Back half of a curtain robot's housing. Datum: bottom middle of the parting plane; x along the track, y rearward, z up; both sides alike.
- Front shell: 100 x 100, corners R22, wheel hump to z 109.3; rebate 1.25 inside the edge, 1.5 wide, 1.7 deep.
- Screws 2.9 x 25, heads 5.5, at x 22.3, z 89.5 and x 23, z 9.5, into posts ending at y -2.5. Rubber rings, bore 5.8, round the upper posts: press at y 12.6.
- Carriages: rails x 36.6-37.9, y to 14, z 29.5-72.2, sliding down 20.4. Pawls reach x 47.75, z 40.9, click every 2.5, pull up 13.5 N. Thumb pieces 8.5 wide, z 41.7-61.5; below them the pawls' blocks, as wide, run in the same slots, out to x 49.8 and down to z 38.5.
- Hook liners: from x 28.9, y to 12.1, above z 73.6; flanges in line with the carriages' rails, y to 14, up to z 86.
- Wheel 26 x 22, axis z 98.
- Drive, carried by the rubber rings: its gear lid reaches back to y 22.6 and down to z 34.3; under the hump the drive reaches y 19.7 and z 106.8. The track presses its wheel down with up to 51 N.
- Battery 69 x 37.5, centre z 32.2; foam y 6.7-10.7, z 23-33, squeezed to 9.4.
- Millimetre scales beside slots.
- 100,000 yearly.

The shell closes last, over two loaded tensioners and a drive that nobody can see any more, so its grooves have tapered mouths. It is ABS, injection moulded, with 1.8 mm walls, 1 degree of draft outside and 1.2 mm ribs inside. Everything forms along the mould's opening direction except the scales, 0.2 mm deep, which need slides.

The racks' undersides are raked 15 degrees, so the 13.5 N on each draws the pawl in. A lip 1.2 mm thick and 1.5 mm high enters the front shell's rebate with 0.1 mm of play outside and 0.2 mm inside. It stops at the side slots and above z 72.

The screw heads sit in wells at y 14.1. From there a 25 mm screw reaches 8.4 mm into the front posts. The upper wells' floors also press the drive's rubber rings. Four ribs end at y 9.4 to squeeze the battery's foam.

The part in build123d (millimetres):

```python
"""Rear shell."""

import functools
import math
from build123d import *

DRAFT, FULL_DRAFT, NOTCH_DRAFT = 0.5, 1, 3  # degrees: on ribs and in bores, on outer walls, and on notches where the mould shuts off
WIDTH, DEPTH, HEIGHT, CORNER = 100, 50, 100, 22
EDGE_R, EDGE_TURN, CROWN_R = 7, 56, 28  # the face turns into the side in two arcs
WALL = 1.8
HUMP_TOP, HUMP_R, HUMP_FLANK, HUMP_EDGE_R = 109.3, 17, 42, 2.5
HUMP_ROWS = [(0, 20, 8), (8, 20.5, 8), (15, 26, 12), (22, 48, 20)]  # from the middle, radius of the hollow flank, slope where it runs out
HUMP_CHEEK = HUMP_ROWS[-1][0]
OPENING_X, OPENING_Y, WHEEL_ROOM = 12.4, 12, 13.7  # the wheel's opening in the hump
POCKET_X, POCKET_Y, POCKET_Z, POCKET_R = 30.5, 10.5, 75, 5
SLOT_Y, SLOT_BOTTOM, SLOT_TOP = 4.5, 17.8, 62
RULE_BOTTOM, RULE_LENGTH, RULE_Y, TICK_W, TICK_DEPTH = 19.5, 40, -6, 0.35, 0.2
TICK_LONG, TICK_HALF, TICK_SHORT = 7, 4.6, 3.2
RIM, LIP_T, LIP_H, LIP_ROOT, LIP_PLAY, LIP_TOP = 1.25, 1.2, 1.5, 14, 0.1, 72  # the housing is split, with its seam in the middle plane
RIB, FUNNEL = 1.2, 0.5  # the funnels lead the tensioners and liners into their grooves
UPPER_POST, LOWER_POST = (22.3, 89.5), (23, 9.5)
POST_D = 5.8
POST_BORE = 3.1
POST_JOINT = -2.5
WELL_D, WELL_BORE, WELL_FLOOR = 8.6, 5.9, 1.5  # the case screws lie in wells in the back
LEAD_IN = 0.3
SLIDER_STROKE = 20.4
RACK_TIP, RACK_ROOT, RACK_PITCH, RACK_LAND, RACK_Z, RACK_TEETH = 46.4, 48.3, 2.5, 0.35, 18.5, 11
RACK_RAKE = math.tan(math.radians(15))  # rack and pawl hook into each other, so that the load holds the pawl in
RAIL_X = 36.6
RAIL_T = 1.3
GUIDE_Y = 9.8
SLIDE_PLAY = 0.15
CARRIAGE_BOTTOM = 29.5
CARRIAGE_TOP = 72.2
LINER_WALL = 1.6
LINER_RAIL_TOP = 86
LINER_Z = POCKET_Z - 1.4
AXLE = (0, 98)
PLATE_TOP = 11.3
MOUNT_FLANGE = 1.5
MOUNT_SQUEEZE = 0.2
PACK_H = 37.5
PACK_T = 19
PACK_Z = 32.2
PACK_GAP, PACK_PLAY, LEDGE_X, LEDGE_T, STAND_X = 3.5, 0.55, 31, 1.6, 30.2  # it bears on the shells, clear of the board; its bay takes 70 x 38.3
PAD_H = 10
PAD_Z = 28
PAD_GAP = 2.7
PAD_RIBS = (-21, -7, 7, 21)
BOARD_Y = -17
BOARD_T = 1.2
PACK_Y = BOARD_Y + BOARD_T + PACK_GAP + PACK_T / 2


def polar(centre, distance, degrees):
    return centre[0] + distance * math.cos(math.radians(degrees)), centre[1] + distance * math.sin(math.radians(degrees))


LOW, MID, HIGH = Align.MIN, Align.CENTER, Align.MAX
STANDING = (MID, MID, LOW)


def across(y):
    """The sketch plane at that y, seen from the front; it extrudes toward the front."""
    return Plane.XZ.offset(-y)


def both_sides(point):
    return [point, (-point[0], point[1])]


def strip(x0, x1, y0, y1, mode=Mode.ADD):
    """A rectangle in the open sketch, by its sides."""
    with Locations(((x0 + x1) / 2, (y0 + y1) / 2)):
        Rectangle(abs(x1 - x0), abs(y1 - y0), mode=mode)


def discs(points, diameter, mode=Mode.ADD):
    """Circles in the open sketch."""
    with Locations(*points):
        Circle(diameter / 2, mode=mode)


def pillow(inset):
    """The front half of the body, that far under its skin."""
    crown_turn = 90 - FULL_DRAFT - EDGE_TURN
    sin_edge, cos_edge = math.sin(math.radians(EDGE_TURN)), math.cos(math.radians(EDGE_TURN))
    sin_draft, cos_draft = math.sin(math.radians(FULL_DRAFT)), math.cos(math.radians(FULL_DRAFT))
    straight = DEPTH / 2 - EDGE_R * (1 - cos_edge) - CROWN_R * (cos_edge - sin_draft)
    flat = WIDTH / 2 - EDGE_R * sin_edge - CROWN_R * (cos_draft - sin_edge) - straight * sin_draft / cos_draft
    centre_x, centre_z, face = WIDTH / 2 - CORNER, HEIGHT - CORNER, inset - DEPTH / 2
    with BuildPart() as body:
        with BuildSketch(Plane.XY.offset(centre_z)) as section:
            with BuildLine():
                front = Line((centre_x, face), (flat, face))
                edge = JernArc(front @ 1, front % 1, EDGE_R - inset, EDGE_TURN)
                crown = JernArc(edge @ 1, edge % 1, CROWN_R - inset, crown_turn)
                Polyline(crown @ 1, (WIDTH / 2 - inset, 0), (centre_x, 0), front @ 0)
            make_face()
        revolve(axis=Axis((centre_x, 0, centre_z), (0, -1, 0)), revolution_arc=90)
        extrude(section.sketch, centre_z - HEIGHT / 2, dir=(0, 0, -1))
        extrude(body.faces().filter_by(Axis.X).sort_by(Axis.X)[0], centre_x, dir=(-1, 0, 0))
        with Locations((0, 0, HEIGHT / 2)):
            Box(centre_x, -face, centre_z - HEIGHT / 2, align=(LOW, HIGH, LOW))
        mirror(about=Plane.YZ)
        mirror(about=Plane.XY.offset(HEIGHT / 2))
    return body.part


def hump(inset):
    """The front half of the hump over the wheel, that far under its skin."""
    foot, tail = HEIGHT - 12, 4
    with BuildPart() as body:
        for y, hollow_r, run_out in HUMP_ROWS:
            centre = (0, HUMP_TOP - HUMP_R - y * math.tan(math.radians(FULL_DRAFT)))
            left, top, right = (polar(centre, HUMP_R - inset, 90 + turn) for turn in (HUMP_FLANK, 0, -HUMP_FLANK))
            with BuildSketch(across(-y)):
                with BuildLine():
                    crown = ThreePointArc(left, top, right)
                    flank = JernArc(right, crown % 1, hollow_r + inset, HUMP_FLANK - run_out)
                    end = flank @ 1 + (flank % 1) * tail
                    run = Polyline(flank @ 1, end, (end.X, foot))
                    mirror([flank, *run.edges()], about=Plane.YZ)
                    Line((end.X, foot), (-end.X, foot))
                make_face()
        loft()
        if inset:
            split(bisect_by=across(inset - HUMP_CHEEK), keep=Keep.BOTTOM)
        else:
            cheek = body.faces().sort_by(Axis.Y)[0]
            fillet([edge for edge in cheek.edges() if edge.bounding_box().min.Z > foot + 1], HUMP_EDGE_R)
    return body.part


@functools.cache
def skin(inset):
    """The solid front half of the housing."""
    with BuildPart() as body:
        add(pillow(inset))
        add(hump(inset))
    return body.part


@functools.cache
def openings():
    """What the front half lacks for the wheel, the hook pockets and the slider slots."""
    with BuildPart() as tools:
        with BuildSketch(across(0)):
            strip(POCKET_X, WIDTH / 2 + 5, POCKET_Z, HEIGHT + 5)
        extrude(amount=POCKET_Y, taper=DRAFT)
        fillet(tools.faces().sort_by(Axis.Y)[0].edges().sort_by(Axis.Z)[0], POCKET_R)
        with BuildSketch(across(-SLOT_Y)):
            strip(RACK_TIP - 1, WIDTH / 2 + 5, SLOT_BOTTOM, SLOT_TOP)
        extrude(amount=-SLOT_Y, taper=-NOTCH_DRAFT)
        mirror(about=Plane.YZ)
        with BuildSketch(across(-OPENING_Y)):
            strip(-OPENING_X, OPENING_X, AXLE[1], HUMP_TOP + 5)
        extrude(amount=-OPENING_Y, taper=-NOTCH_DRAFT)
        with BuildSketch(across(0)):
            discs([AXLE], 2 * WHEEL_ROOM)
        extrude(amount=OPENING_Y, taper=DRAFT)
    return tools.part


@functools.cache
def room():
    """The room in the front half, less the ribs, racks and ledges that both shells have."""
    inner, outer = RAIL_X - SLIDE_PLAY - 0.1, RAIL_X + RAIL_T + SLIDE_PLAY
    stop, parting, half_pack, liner = CARRIAGE_BOTTOM - SLIDER_STROKE, 0.3, PACK_H / 2 + PACK_PLAY, POCKET_Y + LINER_WALL + SLIDE_PLAY
    with BuildPart() as ribs:
        with BuildSketch(across(-GUIDE_Y)):  # outer guide rib and the carriage's two stops
            strip(outer, outer + RIB, 0, LINER_RAIL_TOP)
            strip(inner - 0.5, outer, stop - RIB, stop)
            strip(inner - 0.5, outer, CARRIAGE_TOP, LINER_Z)
        extrude(amount=DEPTH / 2, taper=-DRAFT)
        with BuildSketch(across(-GUIDE_Y)):  # funnel of the carriage's groove
            strip(inner - 2, outer + FUNNEL, stop - FUNNEL, CARRIAGE_TOP + FUNNEL)
        extrude(amount=2 * FUNNEL, taper=35, mode=Mode.SUBTRACT)
        with BuildSketch(across(-parting)):  # wall between battery and carriage, the rib under the battery and the ledge over it
            strip(inner - RIB, inner, 0, LINER_RAIL_TOP)
            strip(STAND_X - RIB / 2, STAND_X + RIB / 2, 0, PACK_Z - half_pack)
            strip(LEDGE_X, inner, PACK_Z + half_pack, PACK_Z + half_pack + LEDGE_T)
        extrude(amount=DEPTH / 2, taper=-DRAFT)
        with BuildSketch(across(-parting)):  # the wall's lead-in for the carriage
            strip(inner - LEAD_IN, outer, stop - FUNNEL, HEIGHT)
        extrude(amount=2 * FUNNEL, taper=25, mode=Mode.SUBTRACT)
        with BuildSketch(across(0)):  # the ribs step back for the liner
            strip(POCKET_X, WIDTH / 2, LINER_Z - 0.2, HEIGHT)
        extrude(amount=liner, taper=DRAFT, mode=Mode.SUBTRACT)
        with BuildSketch(across(0.2 - liner)):  # funnel of the liner's groove
            strip(inner - FUNNEL, outer + FUNNEL, LINER_Z - FUNNEL, HEIGHT)
        extrude(amount=2 * FUNNEL, taper=35, mode=Mode.SUBTRACT)
        with BuildSketch(across(-SLOT_Y)):  # rack
            with BuildLine():
                teeth = [(x, RACK_Z + k * RACK_PITCH + z) for k in range(RACK_TEETH) for x, z in ((RACK_ROOT, (RACK_ROOT - RACK_TIP) * RACK_RAKE), (RACK_TIP, 0), (RACK_TIP, RACK_LAND), (RACK_ROOT, RACK_PITCH - 0.3))]
                Polyline(*teeth, (WIDTH / 2, teeth[-1][1]), (WIDTH / 2, teeth[0][1]), close=True)
            make_face()
        extrude(amount=DEPTH / 2 - 2 * SLOT_Y - WALL, taper=-DRAFT)
        mirror(about=Plane.YZ)
    with BuildPart() as hollow:
        add(skin(WALL))
        add(ribs.part, mode=Mode.SUBTRACT)
    return hollow.part


@functools.cache
def rule_ticks():
    """The engraved millimetre ticks in front of both slots; the rear shell has their mirror image."""
    with BuildPart() as ticks:
        with BuildSketch(Plane.YZ.offset(WIDTH / 2 - WALL)):
            for length, step in ((TICK_SHORT, 1), (TICK_HALF, 5), (TICK_LONG, 10)):
                with Locations((RULE_Y - length / 2, RULE_BOTTOM + RULE_LENGTH / 2)), GridLocations(0, step, 1, RULE_LENGTH // step + 1):
                    Rectangle(length, TICK_W)
        extrude(amount=2 * WALL)
        add(pillow(TICK_DEPTH), mode=Mode.SUBTRACT)
        mirror(about=Plane.YZ)
    return ticks.part


def rim_band(outer, inner, longer):
    """A band between two insets of the parting's outline, along the bottom and above the slots."""
    with BuildSketch(across(0)) as band:
        with Locations((0, HEIGHT / 2)):
            for inset, mode in ((outer, Mode.ADD), (inner, Mode.SUBTRACT)):
                RectangleRounded(WIDTH - 2 * inset, HEIGHT - 2 * inset, CORNER - inset, mode=mode)
        strip(-WIDTH, WIDTH, LIP_TOP + longer, HEIGHT, Mode.SUBTRACT)
        strip(-WIDTH, WIDTH, SLOT_BOTTOM - 2 + longer, SLOT_TOP + 2 - longer, Mode.SUBTRACT)
    return band.sketch


def lip_root():
    """The thicker rim under the rear shell's lip, which runs out in the wall."""
    inset = RIM + LIP_PLAY + LIP_T
    with BuildPart() as core:
        with BuildSketch():
            RectangleRounded(WIDTH - 2 * inset, HEIGHT - 2 * inset, CORNER - inset)
        extrude(amount=LIP_ROOT, taper=DRAFT)
    with BuildPart() as root:
        extrude(rim_band(RIM, inset + 1, 0), -LIP_ROOT, taper=-DRAFT)
        add(rearward((0, HEIGHT / 2), 0) * core.part, mode=Mode.SUBTRACT)
    return root.part


def screw_posts(root_y):
    """The four posts from where they meet to that y, with a lead-in for the drive's mounts."""
    length, place = abs(root_y - POST_JOINT), rearward if root_y > POST_JOINT else frontward
    with BuildPart() as post:
        Cone(POST_D / 2, POST_D / 2 + length * math.tan(math.radians(DRAFT)), length, align=STANDING)
        chamfer(post.edges().sort_by(Axis.Z)[0], LEAD_IN)
    return [place(at, POST_JOINT) * post.part for at in both_sides(UPPER_POST) + both_sides(LOWER_POST)]


WELL_Y = PLATE_TOP + MOUNT_FLANGE - MOUNT_SQUEEZE
CASE_SCREW_Y = WELL_Y + WELL_FLOOR


def frontward(point, y, turn=0):
    """The place of a piece at (x, z) and y whose own z points to the front."""
    return Location((point[0], y, point[1]), (90, 0, turn))


def rearward(point, y, turn=0):
    return Location((point[0], y, point[1]), (-90, 0, -turn))


posts = both_sides(UPPER_POST) + both_sides(LOWER_POST)
with BuildPart() as hollow:
    add(mirror(room(), Plane.XZ, mode=Mode.PRIVATE))
    add(lip_root(), mode=Mode.SUBTRACT)
    with BuildSketch(across(WELL_Y)):
        discs(posts, WELL_D)
    extrude(amount=WELL_Y - DEPTH / 2, taper=-DRAFT, mode=Mode.SUBTRACT)
    with BuildSketch(across(PACK_Y + PACK_T / 2 + PAD_GAP)):  # bed for the battery's pad
        for x in PAD_RIBS:
            strip(x - RIB / 2, x + RIB / 2, PAD_Z - PAD_H / 2, PAD_Z + PAD_H / 2)
    extrude(amount=-DEPTH / 2, taper=-DRAFT, mode=Mode.SUBTRACT)
with BuildPart() as shell:
    add(mirror(skin(0), Plane.XZ, mode=Mode.PRIVATE))
    add(hollow.part, mode=Mode.SUBTRACT)
    add(mirror(openings(), Plane.XZ, mode=Mode.PRIVATE), mode=Mode.SUBTRACT)
    add(mirror(rule_ticks(), Plane.XZ, mode=Mode.PRIVATE), mode=Mode.SUBTRACT)
    extrude(rim_band(RIM + LIP_PLAY, RIM + LIP_PLAY + LIP_T, 0), LIP_H, taper=NOTCH_DRAFT)
    add(screw_posts(WELL_Y))
    with BuildSketch(across(CASE_SCREW_Y)):
        discs(posts, WELL_BORE)
    extrude(amount=CASE_SCREW_Y - DEPTH / 2, taper=-DRAFT, mode=Mode.SUBTRACT)
    with BuildSketch(across(POST_JOINT)):
        discs(posts, POST_BORE)
    extrude(amount=POST_JOINT - CASE_SCREW_Y, taper=-DRAFT, mode=Mode.SUBTRACT)

result = shell.part
```
